- Main housing of a plug-in optical transceiver; 200,000 a year. Datum: cage stop x 0 (rearward), centre y 0, underside z 0; mm.
- Cage section 13.55 x 8.55, to x 47.5; open below from x 37.1. Nose under 14 wide.
- Cover joins at z 2.25; M1.6 screw at x 15, 3.2 deep.
- LC ports: y ±3.125, z 3.75, nominally 4.69 square, catch x -5.8, end x 2.9.
- Optics on the same axes: sleeves Ø2.9, flanges Ø4 at x 6.1–7.1, live cans Ø5.3 to x 12.3.
- Board 11.4 x 1.0 on z 2.25, x 17–44.3; 9.2 wide from x 37.1, with a half-round Ø1.5 notch in each edge at x 33.5. Its 4 x 4 chip (x 26.3, y 2.6, top z 4.15) cools through a 1.5 pad, squeezed 0.35.
- Handle axle Ø1.2: x -7.55, z -0.05; 12.5 N forward.
- Latch lever journals Ø0.8: x -4, z -0.4, y 3.65–5; enter from the front.
- Lever's spring: Ø1.5, x 4.4, z 1.3–6.9.
- EMI collar, 0.05 spring steel, wraps body and cover at x 0.2–9.5: fingers at the front, a tongue on top to x 11.7, a dent each side at z 5.7 that catches in the body.
- Conductive gasket 11.8 wide, x 6.1–7.1, presses the optics' flanges up from the cover.
- 0–70 °C; one machining set-up.

Ports, cradles, pivots and board seats all have to sit in one accurate piece, so this is a zinc die casting, nickel plated. One slide forms the ports and one works from each side.

The 11.4 mm board leaves little more than 1 mm a side. The bay is 11.85 mm wide and relieved beside the optics, whose live cans must stay clear; the walls thin to 0.6 mm there.

The ports draft by 0.25°, from 4.65 mm at the back to 4.75 mm at the mouth, around the nominal size. Behind them a 5 mm wall cradles the sleeves, grooves hold the flanges, and a blind pocket between them takes the spring.

Lugs ahead of the handle's axle take its pull. Claws open to the front let the lever's journals slide in.

A pedestal comes down from the roof to z 5.3, so the squeezed pad is only 1.15 mm thick. The screw's boss is the one machined feature: drilled, then tapped 4 mm deep.

The part in CadQuery (millimetres):

```python
"""Body."""

import cadquery as cq
from math import cos, radians, sin, tan

LENGTH, WIDTH, HEIGHT = 47.5, 13.55, 8.55
OPENING_X = LENGTH - 10.4  # open underneath from here on, for the host's connector
SEAM = 2.25
EDGE_R = 0.4
TAPER_TOP, TAPER_FOOT = (44.7, 7.8), (41.3, 1.9)  # x where each lead-in starts, z where it ends
HOOK_X, HOOK_LOW, HOOK_HIGH = 36.1, 0.8, 1.05
RECESS = 0.15
TOP_RECESS_X, TOP_RECESS_W = (12.5, 44.2), 10.2
SIDE_RECESS_X, SIDE_RECESS_TOP = (11.3, 34.4), 7.2
ROOF, FLOOR, REAR_ROOF = 7.6, 0.7, 7.1  # inner faces
BAY_W, REAR_BAY_W = 11.85, 12.05
BULKHEAD_X = OPENING_X - 1.1
DRAFT, FIT_DRAFT = 2, 0.5
PLAY, RUN = 0.1, 0.05  # a side: between castings, and round an axle
NOSE_W = 13.9
NOSE_TOP = 8.8
FRONT_X, BROW_X, CHIN_X, SNOUT_W = -8.95, -7, -6.9, 12.4
CHEEK = [(-6.3, SEAM), (CHIN_X, 5), (-5.9, NOSE_TOP)]  # the arc that the bail's arms lie against
NOTCH_FOOT, NOTCH_TOP, NOTCH_RIB = 1.4, 2.65, 0.7
ARROW_X, ARROW_R = -1.4, 0.75
PORT, PORT_PITCH, PORT_Z = 4.69, 6.25, 3.75
PORT_LEAST, PORT_DRAFT = 4.65, 0.25  # the draft opens it to 4.75 at the mouth
CATCH_X = -5.8
PORT_END = CATCH_X + 8.7
KEY_W, KEY_TOP, LEDGE_Z, LEDGE_BEVEL = 3.45, 7.6, 6.8, 0.25
CATCH_GAP, CATCH_Z, WINDOW_END = 2.9, 8.15, -2.5
PORT_YS = (PORT_PITCH / 2, -PORT_PITCH / 2)  # transmit, receive
SLEEVE_D = 2.9
FLANGE_D, FLANGE_X = 4, (6.1, 7.1)
CRADLE_END, CRADLE_PLAY = 7.9, 0.06
CAP_X = 8.8
HEADER_D, HEADER_X = 5.3, (11.1, 12.3)
CAN_GAP = 0.25  # keeps the cans, which are signal ground, off the housing
GASKET_W = 11.8
GASKET_X = (FLANGE_X[0] - 0.2, FLANGE_X[1] + 0.2)  # its groove, with room to bulge
AXLE_D, AXLE_TOP = 1.2, 0.55  # the floor of the ports is thicker above it
BAIL_X = CHIN_X - RUN - AXLE_D / 2
BAIL_Z = AXLE_TOP - AXLE_D / 2
SOLE_Z = BAIL_Z - (CHIN_X - BAIL_X)
NUB_Z, NUB_R, NUB_BITE = 4.7, 1, 0.045  # a nub in each arm clicks into a dimple in the snout
LUG_Y = (3.3, 5.5)
PIVOT_X = -4
PIVOT_Z = -0.4
JOURNAL_D, CLAW_PLAY = 0.8, 0.25  # the axles' ends, and their room behind, so that the cover takes a pull
CLAW_X, CLAW_Y, CLAW_FOOT = (PIVOT_X - 0.3, WINDOW_END - RUN), (3.65, 5), -1.5  # on the body, under the journals
POST_X = 2.5
POST_L = 2.65
TIP_X = POST_X + POST_L
RIB_Z = 1.3
LEVER_GAP = 0.15
LEVER_ROOM = 9.5  # pressed by its lip, it goes on until its wings meet the body
WING_STOP = PIVOT_Z + (TIP_X - PIVOT_X) * sin(radians(LEVER_ROOM)) + (RIB_Z - PIVOT_Z) * cos(radians(LEVER_ROOM))
SPRING_X = 4.4
SPRING_D = 1.5
SPRING_L = 5.6
SCREW_X = 15
SCREW_D = 1.6
SCREW_PITCH = 0.35
TAP_DEPTH = 4
DRILL_DEPTH = 4.8
COLLAR_T = 0.05
COLLAR_X = (0.2, 9.5)
REBATE = 2 * COLLAR_T  # the edge that leads into the cage lies below the housing's skin
GROOVE_L, GROOVE = 3.3, 0.33  # under the fingers and the band's edge, which bends with them
TONGUE_X, TONGUE_W = 11.7, (11.8, 10.6)
DENT_X = 4
DENT_Z = 5.7
DENT_L = 1.55
BOARD_W = 11.4
BOARD_T = 1
KEY_X, KEY_D = 33.5, 1.5
LEDGE_X, LEDGE_Y, LEDGE_L = 20.5, 5.25, 1.2
BOARD_TOP = SEAM + BOARD_T
DRIVER_AT, DRIVER, CHIP_H = (26.3, 2.6), 4, 0.9
PAD_T = 1.5
PAD_SQUEEZE = 0.35
PEDESTAL_Z = BOARD_TOP + CHIP_H + PAD_T - PAD_SQUEEZE


def block(xs, width, zs, ys=(0,)):
    """Boxes between two x and two z, centred on each y."""
    return (
        cq.Workplane(origin=(sum(xs) / 2, 0, sum(zs) / 2))
        .pushPoints([(0, y) for y in ys])
        .box(xs[1] - xs[0], width, zs[1] - zs[0])
    )


def rounded(length, width, radius):
    """A rectangle with round corners."""
    return cq.Sketch().rect(length, width).vertices().fillet(radius)


def spread(height, draft=DRAFT):
    """How far a drafted wall moves over its height."""
    return height * tan(radians(draft))


def port_core():
    """One LC port with the keyway for the plug's latch, about y = 0."""
    length = PORT_END - FRONT_X
    flare = spread(length, PORT_DRAFT)
    port = (
        cq.Workplane("YZ", origin=(FRONT_X, 0, PORT_Z))
        .rect(PORT_LEAST + 2 * flare, PORT_LEAST + 2 * flare)
        .extrude(length, taper=PORT_DRAFT)
    )
    key_h = KEY_TOP + flare - PORT_Z
    key = (
        cq.Workplane("YZ", origin=(FRONT_X, 0, PORT_Z + key_h / 2))
        .rect(KEY_W + 2 * flare, key_h)
        .extrude(length, taper=PORT_DRAFT)
    )
    return port.union(key)


def nubs(radius):
    """The domes of the bail's detent, facing in from both sides"""
    centre = SNOUT_W / 2 - NUB_BITE + NUB_R
    left = cq.Workplane("XZ", origin=(BAIL_X, centre, NUB_Z)).sphere(radius, angle1=57)
    right = cq.Workplane("ZX", origin=(BAIL_X, -centre, NUB_Z)).sphere(radius, angle1=57)
    return left.union(right)


# Section within the cage, with the lead-ins and the hooks for the cover
body = (
    cq.Workplane("XZ", origin=(0, WIDTH / 2, 0))
    .polyline([
        (0, SEAM), (OPENING_X + 0.1, SEAM), (OPENING_X + 0.1, HOOK_HIGH), (HOOK_X, HOOK_LOW), (HOOK_X, 0),
        (TAPER_FOOT[0], 0), (LENGTH, TAPER_FOOT[1]), (LENGTH, TAPER_TOP[1]), (TAPER_TOP[0], HEIGHT), (0, HEIGHT),
    ])
    .close()
    .extrude(WIDTH)
)
body = body.edges("|Y").edges(">X").edges("<Z").fillet(0.8)
body = (
    body.edges("|Y")
    .filter(lambda e: min(abs(e.Center().x - x) for x in (TAPER_TOP[0], TAPER_FOOT[0])) < 0.01)
    .fillet(3)
)
body = body.edges().filter(lambda e: e.Center().z > TAPER_TOP[1] and abs(e.Center().y) > 1).fillet(EDGE_R)

# The room that body and cover leave for the collar
for length, depth, radius in ((COLLAR_X[1] + PLAY, REBATE, EDGE_R), (GROOVE_L, GROOVE, EDGE_R / 2)):
    core = block((0, length), WIDTH - 2 * depth, (depth, HEIGHT - depth)).edges("|X").fillet(radius)
    body = body.cut(block((0, length), WIDTH + 1, (-0.5, HEIGHT + 0.5)).cut(core))
tongue = (
    cq.Workplane(origin=(0, 0, HEIGHT))
    .polyline([
        (COLLAR_X[1], -TONGUE_W[0] / 2), (TONGUE_X, -TONGUE_W[1] / 2),
        (TONGUE_X, TONGUE_W[1] / 2), (COLLAR_X[1], TONGUE_W[0] / 2),
    ])
    .close()
    .offset2D(PLAY)
    .extrude(-REBATE)
)
body = body.cut(tongue)

# Label recesses, and pockets for the collar's dents
body = body.cut(block(TOP_RECESS_X, TOP_RECESS_W, (HEIGHT - RECESS, HEIGHT)).edges("|Z").fillet(0.9))
side_recess_y = (WIDTH - RECESS) / 2
body = body.cut(
    block(SIDE_RECESS_X, RECESS, (1, SIDE_RECESS_TOP), (side_recess_y, -side_recess_y)).edges("|Y").fillet(0.9)
)
body = body.cut(
    block((DENT_X + 0.1, DENT_X + DENT_L - 0.18), 1.05, (DENT_Z - 0.8, DENT_Z + 0.8), (WIDTH / 2, -WIDTH / 2))
)

# Nose: cheeks, and the narrower snout that the bail swings past
nose = (
    cq.Workplane("XZ", origin=(0, NOSE_W / 2, 0))
    .moveTo(*CHEEK[0])
    .threePointArc(CHEEK[1], CHEEK[2])
    .lineTo(0, NOSE_TOP)
    .lineTo(0, SEAM)
    .close()
    .extrude(NOSE_W)
    .edges("|X").edges(">Z").fillet(EDGE_R)
)
body = (
    body.union(nose)
    .union(block((FRONT_X, WINDOW_END), SNOUT_W, (FLOOR, LEDGE_Z)))
    .union(block((BROW_X, 0), SNOUT_W, (LEDGE_Z, NOSE_TOP)))
    .cut(nubs(NUB_R + 0.03))
)

# Lugs that wrap the bail's axle and take its pull, and claws, open to the front, that carry the lever against cam and spring
sole_x = BAIL_X + AXLE_D / 3
sole_bevel = (FLOOR - AXLE_TOP) / tan(radians(30))
sole = (
    cq.Workplane("XZ", origin=(sole_x, SNOUT_W / 2, 0))
    .polyline([(-1.5, FLOOR), (-1.5 + sole_bevel, AXLE_TOP), (1.5 - sole_bevel, AXLE_TOP), (1.5, FLOOR)])
    .close()
    .extrude(SNOUT_W)
)
lug_y = sum(LUG_Y) / 2
axle_slot = (
    cq.Workplane("XZ", origin=(BAIL_X, WIDTH / 2, AXLE_TOP - 2))
    .slot2D(4, AXLE_D + 2 * RUN, 90)
    .extrude(WIDTH)
)
lugs = block((FRONT_X, BAIL_X), LUG_Y[1] - LUG_Y[0], (SOLE_Z + RUN, FLOOR), (lug_y, -lug_y)).cut(axle_slot)
claw_y = sum(CLAW_Y) / 2
journal_end = PIVOT_X + JOURNAL_D / 2 + CLAW_PLAY
journal_foot = PIVOT_Z - JOURNAL_D / 2
journal_slot = (
    block((journal_end - 3 * JOURNAL_D, journal_end), WIDTH, (journal_foot, journal_foot + JOURNAL_D + LEVER_GAP))
    .edges("|Y")
    .fillet(JOURNAL_D / 2)
)
claws = block(CLAW_X, CLAW_Y[1] - CLAW_Y[0], (CLAW_FOOT, FLOOR), (claw_y, -claw_y)).cut(journal_slot)
body = body.union(sole).union(lugs).union(claws)

# LC ports, latch windows with their catches, corner notches and arrows
for y in PORT_YS:
    body = body.cut(port_core().translate((0, y, 0)))
body = (
    body.cut(block((FRONT_X, CATCH_X), PORT, (LEDGE_Z, CATCH_Z), PORT_YS))
    .cut(block((FRONT_X, CATCH_X), CATCH_GAP, (LEDGE_Z, NOSE_TOP), PORT_YS))
    .cut(block((CATCH_X, WINDOW_END), PORT, (LEDGE_Z, NOSE_TOP), PORT_YS))
)
bevel_w = KEY_W / 2 + LEDGE_BEVEL + RUN
for y in PORT_YS:
    bevel = (
        cq.Workplane("YZ", origin=(FRONT_X, y, LEDGE_Z))
        .polyline([
            (-bevel_w, 0), (-bevel_w + 2 * LEDGE_BEVEL, -2 * LEDGE_BEVEL),
            (bevel_w - 2 * LEDGE_BEVEL, -2 * LEDGE_BEVEL), (bevel_w, 0),
        ])
        .close()
        .extrude(WINDOW_END - FRONT_X)
    )
    body = body.cut(bevel)
notch_y = (NOTCH_RIB + PORT_PITCH) / 2
body = body.cut(
    block((FRONT_X, BROW_X), PORT_PITCH, (NOTCH_FOOT, NOTCH_TOP), (notch_y, -notch_y))
    .edges("|Y").edges(">X").edges("<Z").fillet(0.6)
)
for y, turn, shift in zip(PORT_YS, (180, 0), (0.2, -0.2)):
    arrow = (
        cq.Workplane(origin=(ARROW_X + shift, y, NOSE_TOP))
        .transformed(rotate=(0, 0, turn))
        .polygon(3, 2 * ARROW_R)
        .extrude(-RECESS)
    )
    body = body.cut(arrow)

# Wall behind the ports: cradles for the optics, grooves for their flanges and the gasket
for (start, end), d, play in (
    ((PORT_END, CRADLE_END + 0.3), SLEEVE_D, CRADLE_PLAY),
    ((FLANGE_X[0] - CRADLE_PLAY, FLANGE_X[1]), FLANGE_D + PLAY, 0),
):
    cradles = (
        cq.Workplane("YZ", origin=(start, 0, (PORT_Z - play) / 2))
        .pushPoints([(y, 0) for y in PORT_YS])
        .slot2D(PORT_Z + d + play, d + play, 90)
        .extrude(end - start)
    )
    body = body.cut(cradles)
body = body.cut(block(GASKET_X, GASKET_W, (SEAM, PORT_Z)))

# Stop for the lever's wings, room for its rib, and the spring's pocket, set forward as the lever swings
body = body.cut(block((0, TIP_X + LEVER_GAP), PORT_PITCH, (SEAM, WING_STOP)))
pocket_r = SPRING_D / 2 + LEVER_GAP
body = body.cut(
    cq.Workplane(obj=cq.Solid.makeCone(
        pocket_r + spread(SPRING_L, 1.5), pocket_r, SPRING_L, cq.Vector(SPRING_X - PLAY, 0, RIB_Z)
    ))
)

# Bay for optics and board, with a pedestal for the thermal pad and the screw's boss
bay = (
    cq.Workplane(origin=((CRADLE_END + BULKHEAD_X) / 2, 0, SEAM))
    .placeSketch(rounded(BULKHEAD_X - CRADLE_END, BAY_W, 0.7))
    .extrude(ROOF - SEAM, taper=DRAFT)
)
pedestal_h = ROOF - PEDESTAL_Z
flare = spread(pedestal_h)
pedestal = (
    cq.Workplane(origin=(*DRIVER_AT, PEDESTAL_Z))
    .placeSketch(
        rounded(DRIVER, DRIVER, 0.5),
        rounded(DRIVER + 2 * flare, DRIVER + 2 * flare, 0.5 + flare).moved(cq.Location(cq.Vector(0, 0, pedestal_h))),
    )
    .loft()
)
boss = cq.Workplane(obj=cq.Solid.makeCone(
    SCREW_D, SCREW_D + spread(ROOF - SEAM), ROOF - SEAM, cq.Vector(SCREW_X, 0, SEAM)
))
body = body.cut(bay).union(pedestal).union(boss)

# Open bay for the host's connector, SFF-8432, behind a bulkhead that the board passes under
rear_bay = (
    cq.Workplane(origin=(OPENING_X + LENGTH / 2, 0, 0))
    .placeSketch(rounded(LENGTH, REAR_BAY_W, 0.5))
    .extrude(REAR_ROOF, taper=FIT_DRAFT)
)
body = body.cut(rear_bay)
for z in (ROOF, REAR_ROOF):
    body = (
        body.edges()
        .filter(
            lambda e: abs(e.Center().z - z) < 0.01
            and CRADLE_END < e.Center().x < LENGTH - 1
            and abs(e.Center().y) < REAR_BAY_W / 2
        )
        .fillet(0.3)
    )
body = body.cut(block((BULKHEAD_X - 1, OPENING_X + 1), BAY_W, (0, BOARD_TOP + PLAY)))
body = body.cut(block((BULKHEAD_X - 1, OPENING_X + 1), 2 * LEDGE_Y, (0, BOARD_TOP + 3 * PLAY)))

# Reliefs in the side walls, beside the optics' cans
reliefs = (
    cq.Workplane(origin=((CAP_X + HEADER_X[1]) / 2, 0, SEAM))
    .placeSketch(rounded(HEADER_X[1] - CAP_X + 2 * CAN_GAP, PORT_PITCH + HEADER_D + 2 * CAN_GAP, 0.3))
    .extrude(HEADER_D / 2, taper=FIT_DRAFT)
)
body = body.cut(reliefs)

# Ledges, side guides and keys for the board, and the tapped hole
wall_y = BAY_W / 2 + PLAY
for y, z in ((LEDGE_Y, BOARD_TOP + PLAY), (BOARD_W / 2 + PLAY, SEAM)):
    flare = spread(ROOF - z)
    for side in (1, -1):
        ledge = (
            cq.Workplane(origin=(LEDGE_X, side * (y + wall_y) / 2, z))
            .rect(LEDGE_L, wall_y - y)
            .workplane(offset=ROOF - z)
            .rect(LEDGE_L + 2 * flare, wall_y - y + 2 * flare)
            .loft()
        )
        body = body.union(ledge)
key_r = KEY_D / 2 - PLAY
for y in (BOARD_W / 2, -BOARD_W / 2):
    key = cq.Solid.makeCone(key_r, key_r + spread(ROOF - SEAM), ROOF - SEAM, cq.Vector(KEY_X, y, SEAM + PLAY))
    body = body.union(cq.Workplane(obj=key))
for d, depth in ((SCREW_D, TAP_DEPTH), (SCREW_D - SCREW_PITCH, DRILL_DEPTH)):
    body = body.cut(cq.Workplane(origin=(SCREW_X, 0, SEAM)).circle(d / 2).extrude(depth))

result = body
```
